A folding arm of a camera quadcopter carries a motor that lifts up to 18 N, with its axis 218 mm from the arm's pivot, and the motor's three leads, each 2.2 mm thick, run inside the arm. Measured from the pivot, the arm is held in a 16.2 mm round socket from 10 to 29 mm, crossed horizontally at 22 mm by a 4 mm sleeve round a clamping screw; it rests in two 16 mm clips at 36 and 47 mm, and in two 16 mm clamps, each 8 mm wide, at 193.5 and 242.5 mm. The leads come down from the motor at 203 mm in an opening of 8 mm, and 4,000 arms are built each year.

All the holders are round and the leads go inside, so the arm is a tube, 16 mm outside and 14 mm inside. Phenolic laminate does not conduct, so a chafed lead cannot make the arm live. Tube stock is sawn to length and drilled in a jig.

It runs from the socket's floor at 10 mm to the outer clamp's far face at 246.5 mm, a length of 236.5 mm. Bending is worst at the outer clip: 18 N × 171 mm = 3,080 N mm. Divided by the tube's section modulus of 166 mm³, that is 19 MPa, well within the laminate's strength. Stiffness is the price, as the tip rises about 4 mm at full thrust with a laminate of 7 GPa.

The 4 mm hole for the screw's sleeve goes through both sides, near mid-height, where lift stresses the wall least. The 8 mm hole for the leads opens only the top wall, close to the motor, where little bending is left.

CAD program (FreeCAD, mm):

```python
"""Tail tube."""

import FreeCAD as App
import Part
from FreeCAD import Vector

TAIL = dict(pivot=(47, 144), open=23, folded=-90, length=218)
TUBE_D, TUBE_WALL, TUBE_START = 16, 1, 10
CROSS_X = 22  # cross screw through sleeve and tube
GUARD_D = 4
LEAD_X, LEAD_D = 15, 8  # motor leads drop into the tube this far inboard of the rotor
CLAMP_X = 24.5
CLAMP_T = 8
MOUNT_L = 2 * CLAMP_X + CLAMP_T


def tube(d, wall, start, end):
    base, axis = Vector(start, 0, 0), Vector(1, 0, 0)
    outer = Part.makeCylinder(d / 2, end - start, base, axis)
    inner = Part.makeCylinder(d / 2 - wall, end - start, base, axis)
    return outer.cut(inner)


arm = TAIL

stock = tube(TUBE_D, TUBE_WALL, TUBE_START, arm["length"] + MOUNT_L / 2)
cross = Part.makeCylinder(GUARD_D / 2, 2 * TUBE_D, Vector(CROSS_X, -TUBE_D, 0), Vector(0, 1, 0))
lead = Part.makeCylinder(LEAD_D / 2, TUBE_D, Vector(arm["length"] - LEAD_X, 0, 0))

result = stock.cut(cross).cut(lead)
Part.show(result)
```
